Wires in this robot joint twist by a full turn, and their plugs must not feel it. Design the piece that anchors them over the drive board. Heights are from the board's top face.

One 4 mm bundle comes up the joint's axis out of a turning tube with a 12 mm bore; the hub round it is 24 mm across and ends at +9.8. A second bundle goes down at the edge through a slot 14 mm wide, open outward, whose round end is centred 64.5 mm from the axis. The slot passes the 1.6 mm board and a plate from -13.6 to -18.6. Between them a brake star of 48 mm radius spins at -10 to -12.

Two M3 threads, 6 mm deep, lie directly under the board on a 66.5 mm radius, 12° each side of the slot. The lid's inside is at +35.7. The housing's wall has an inside radius of 71.6 mm at the board and widens slightly upward. Plugs pass through the tube first, so the piece goes on last. Cable ties are 2.5 mm wide. We need 10,000 a year, two per robot.

Both bundles need a firm tie, and the outer one needs a wall between it and the spinning star. PA6 is tough enough for pulled ties, and moulding gives arm, posts and wall in one piece.

A 2 mm plate stands 15 mm above the board, 5.2 mm over the turning hub. Its 9 mm wide arm reaches in to 2 mm from the axis, beside the bundle. Each bundle has a closed bridge with a 1.8 x 3.2 mm tunnel for the tie. A window in the plate under each bridge lets the mould form the tunnel without a side core.

A half-round apron, 1.7 mm thick at the plate and drafted to 1.1 mm at its lower edge, hangs 31.6 mm down the slot and ends inside the lower plate. It lines the wires' way past board and star.

Two hollow posts take M3 x 25 screws. Seats raised 2 mm lift the heads, so the tips enter the threads by 4.4 mm of 6. Without the seats they would bottom before clamping.

The part in FreeCAD (millimetres):

```python
"""Large wire guide. Two closed bridges hold the ties, and the wires clear of the turning tube's mouth; its apron lines their way past board and brake star. z = 0 is the plate's underside."""

import FreeCAD as App
import Part
from FreeCAD import Vector
from math import cos, radians, sin, tan

CLEARANCE = {3: 3.4, 4: 4.5, 5: 5.5, 6: 6.6, 8: 8.5}
DRAFT = 2

r = 75.5  # barrel
stator = 115  # outside
guide_angle = 12  # of the wire guide's two screws, each side of the wire way
guide_angles = (-guide_angle, guide_angle)
post_r = r - 9
pot_r = stator / 2 + 4
wire_r = pot_r + 3

SHIELD = 5
BOARD = 1.6
BOARD_POST = 12
WIRE_WAY = 14
GUIDE_POST, GUIDE_PLATE, GUIDE_WALL, GUIDE_ARM, GUIDE_BOSS_R = 15, 2, 1.4, 9, 3.5
GUIDE_SEAT = 2  # lifts the screws' heads, so that their tips stay off the floor of the standoffs' threads
BRIDGE_WALL, BRIDGE_WIDTH, BRIDGE_FACE, TIE_SLOT, BUNDLE_R = 1.8, 4, 5.35, (1.8, 3.2), 2
UP = Vector(0, 0, 1)
DOWN = Vector(0, 0, -1)


def slope(angle):
    return tan(radians(angle))


def polar(radius, angle, z=0):
    return Vector(radius * cos(radians(angle)), radius * sin(radians(angle)), z)


def around(radius, angles, z=0):
    return [polar(radius, a, z) for a in angles]


def tie_places():
    """Where the through wires are tied to the guide: on the axis, and over the wire way. x points to the tie's bridge."""
    z = GUIDE_PLATE + TIE_SLOT[1] / 2
    return {
        "tube": App.Placement(Vector(0, 0, z), App.Rotation()),
        "port": App.Placement(Vector(wire_r - BRIDGE_FACE + BUNDLE_R, 0, z), App.Rotation(UP, 180)),
    }


def tie_bridges():
    """The middle of each bridge, on top of the plate."""
    middle = Vector(BUNDLE_R + BRIDGE_WALL + TIE_SLOT[0] / 2, 0, -TIE_SLOT[1] / 2)
    return [place.multVec(middle) for place in tie_places().values()]


def tie_tunnel():
    """The way for the tie under a bridge, and the window in the plate through which it is moulded."""
    sections = []
    for z in (-GUIDE_PLATE, TIE_SLOT[1]):
        x = TIE_SLOT[0] / 2 - z * slope(1)
        y = BRIDGE_WIDTH / 2 - z * slope(2 * DRAFT)
        sections.append(Part.makePolygon([Vector(-x, -y, z), Vector(x, -y, z), Vector(x, y, z), Vector(-x, y, z), Vector(-x, -y, z)]))
    return Part.makeLoft(sections, True, True)


def rounded_rectangle(length, width, radius, z):
    x, y = length / 2 - radius, width / 2 - radius
    centres = [Vector(x, y, z), Vector(-x, y, z), Vector(-x, -y, z), Vector(x, -y, z)]
    edges = []
    for i, centre in enumerate(centres):
        following = centres[(i + 1) % 4]
        out = polar(radius, 90 * (i + 1))
        edges.append(Part.Arc(centre + polar(radius, 90 * i), centre + polar(radius, 90 * i + 45), centre + out).toShape())
        edges.append(Part.LineSegment(centre + out, following + out).toShape())
    return Part.Wire(edges)


def tie_block():
    length, height = TIE_SLOT[0] + 2 * BRIDGE_WALL, TIE_SLOT[1] + BRIDGE_WALL
    inset = height * slope(2 * DRAFT)
    return Part.makeLoft([
        rounded_rectangle(length, BRIDGE_WIDTH, 0.8, 0),
        rounded_rectangle(length - 2 * inset, BRIDGE_WIDTH - 2 * inset, 0.8 - inset, height),
    ], True, True)


def drafted(places, radius, height, direction=UP):
    return [Part.makeCone(radius, radius - height * slope(1), height, place, direction) for place in places]


apron_r, drop = WIRE_WAY / 2 - 0.05, SHIELD + BOARD_POST + BOARD + GUIDE_POST - 2
lean = drop * slope(0.5)
way_r = apron_r - GUIDE_WALL - lean

# apron
foot = Vector(wire_r, 0, -drop)
apron = Part.makeCone(apron_r - lean, apron_r, drop, foot)
apron = apron.cut(Part.makeCone(apron_r - GUIDE_WALL, way_r, drop, foot))
low = -drop - 1
half = Part.Face(Part.makePolygon([
    Vector(wire_r - 10, -10, 1),
    Vector(wire_r + slope(1), -10, 1),
    Vector(wire_r + low * slope(1), -10, low),
    Vector(wire_r - 10, -10, low),
    Vector(wire_r - 10, -10, 1),
])).extrude(Vector(0, 20, 0))
apron = apron.common(half)

# plate
w = GUIDE_BOSS_R + 0.3
a = guide_angle
slot = Part.Wire([
    Part.Arc(polar(post_r + w, -a), polar(post_r + w, 0), polar(post_r + w, a)).toShape(),
    Part.Arc(polar(post_r + w, a), polar(post_r, a) + polar(w, a + 90), polar(post_r - w, a)).toShape(),
    Part.Arc(polar(post_r - w, a), polar(post_r - w, 0), polar(post_r - w, -a)).toShape(),
    Part.Arc(polar(post_r - w, -a), polar(post_r, -a) + polar(w, -a - 90), polar(post_r + w, -a)).toShape(),
])
plate = Part.Face(slot).extrude(Vector(0, 0, GUIDE_PLATE))
pad = Part.makeCylinder(apron_r + 4, GUIDE_PLATE, Vector(wire_r, 0, 0))
pad = pad.common(Part.makeCylinder(post_r, GUIDE_PLATE))
arm = Part.makeBox(wire_r - BUNDLE_R, GUIDE_ARM, GUIDE_PLATE, Vector(BUNDLE_R, -GUIDE_ARM / 2, 0))
plate = plate.multiFuse([pad, arm]).removeSplitter()

# wire way, open to the outside
way = Part.Wire([
    Part.Arc(Vector(wire_r, way_r, -1), Vector(wire_r - way_r, 0, -1), Vector(wire_r, -way_r, -1)).toShape(),
    Part.LineSegment(Vector(wire_r, -way_r, -1), Vector(wire_r + 20, -way_r, -1)).toShape(),
    Part.LineSegment(Vector(wire_r + 20, -way_r, -1), Vector(wire_r + 20, way_r, -1)).toShape(),
    Part.LineSegment(Vector(wire_r + 20, way_r, -1), Vector(wire_r, way_r, -1)).toShape(),
])
plate = plate.cut(Part.Face(way).extrude(Vector(0, 0, GUIDE_PLATE + 2)))

# posts and seats for the screws
guide = plate.multiFuse([apron] + drafted(around(post_r, guide_angles), GUIDE_BOSS_R, GUIDE_POST, DOWN))
for hole in drafted(around(post_r, guide_angles, -GUIDE_POST), CLEARANCE[3] / 2 + 0.2, GUIDE_POST + GUIDE_PLATE):
    guide = guide.cut(hole)
guide = guide.multiFuse(drafted(around(post_r, guide_angles, GUIDE_PLATE), GUIDE_BOSS_R, GUIDE_SEAT))
for hole in drafted(around(post_r, guide_angles, GUIDE_PLATE + GUIDE_SEAT), CLEARANCE[3] / 2, GUIDE_SEAT, DOWN):
    guide = guide.cut(hole)

# bridges for the ties
guide = guide.multiFuse([tie_block().translated(bridge) for bridge in tie_bridges()]).removeSplitter()
for bridge in tie_bridges():
    guide = guide.cut(tie_tunnel().translated(bridge))

result = guide.removeSplitter()
Part.show(result)
```
